This part holds a laser mirror in its mount. The mirror is a gold-coated silicon disc, 20 mm in diameter and 3 mm thick, and it lies face down against a shoulder.

Measure from the mirror's back. The mount is an aluminium plate with an M22 x 1 thread above the mirror, and its open side is 6 mm up. The thread was cut with a taper-lead tap, so the lowest three pitches aren't fully formed. Below the thread the bore is 21 mm.

The part must press evenly on the mirror's rim and hold it against the vibration of a moving gantry. It must come out from the open side when a mirror needs cleaning. Adjusting screws surround the opening, so stay within a 16 mm radius above the plate. A cutter has three mirrors, which makes 120 parts a year.

A threaded ring presses on the whole rim at once, which is kinder to brittle silicon than separate screws or clips. I turn it from 6061-T6 bar, part it off and anodise it black.

The lowest three pitches in the plate can't take a full thread. The ring therefore starts with a plain nose, 19.6 mm in diameter and 2.5 mm long, that passes through the first two and a half of them and reaches the mirror. Its M22 x 1 thread begins above the nose, with a lead-in chamfer 0.6 mm long that clears the last half pitch, and uses the last three or so good pitches. That is enough for a light clamping force.

The ring is 7 mm long and so stands 1 mm proud of the plate. The bore is 14 mm, so the nose bears on a band near the mirror's edge.

Two holes of 1.5 mm, 17.5 mm apart and 3 mm deep, take a pin spanner. No tool has to reach outside the thread, where the adjusting screws are.

The model, in CadQuery:

```python
"""Mirror ring."""

import math
import cadquery as cq

RING_THREAD = 22
RING_BORE = 14
RING_NOSE_D = 19.6
RING_NOSE_L = 2.5
RING_L = 7

RING_HOLES = [(s * 8.75, 0, RING_L) for s in (-1, 1)]  # for a pin spanner
RING_HOLE_D = 1.5
RING_HOLE_DEPTH = 3


def turned(points):
    """Revolves an outline of (diameter, z) about z."""
    outline = [(d / 2, z) for d, z in points]
    return cq.Workplane("XZ").polyline(outline).close().revolve(360, (0, 0, 0), (0, 1, 0))


def drill_point(d):
    return d / 2 / math.tan(math.radians(59))


def drill(body, holes, d, depth):
    """Holes that end in a 118 degree point."""
    tool = turned([(0, 0), (d, 0), (d, -depth), (0, -depth - drill_point(d))])
    for start in holes:
        body = body.cut(tool.translate(start))
    return body


RING_OUTSIDE = [
    (RING_NOSE_D - 0.6, 0),
    (RING_NOSE_D, 0.3),
    (RING_NOSE_D, RING_NOSE_L),
    (RING_THREAD - 1.2, RING_NOSE_L),
    (RING_THREAD, RING_NOSE_L + 0.6),
    (RING_THREAD, RING_L),
]

ring = turned(RING_OUTSIDE + [(RING_BORE, RING_L), (RING_BORE, 0)])
ring = drill(ring, RING_HOLES, RING_HOLE_D, RING_HOLE_DEPTH)

result = ring
```
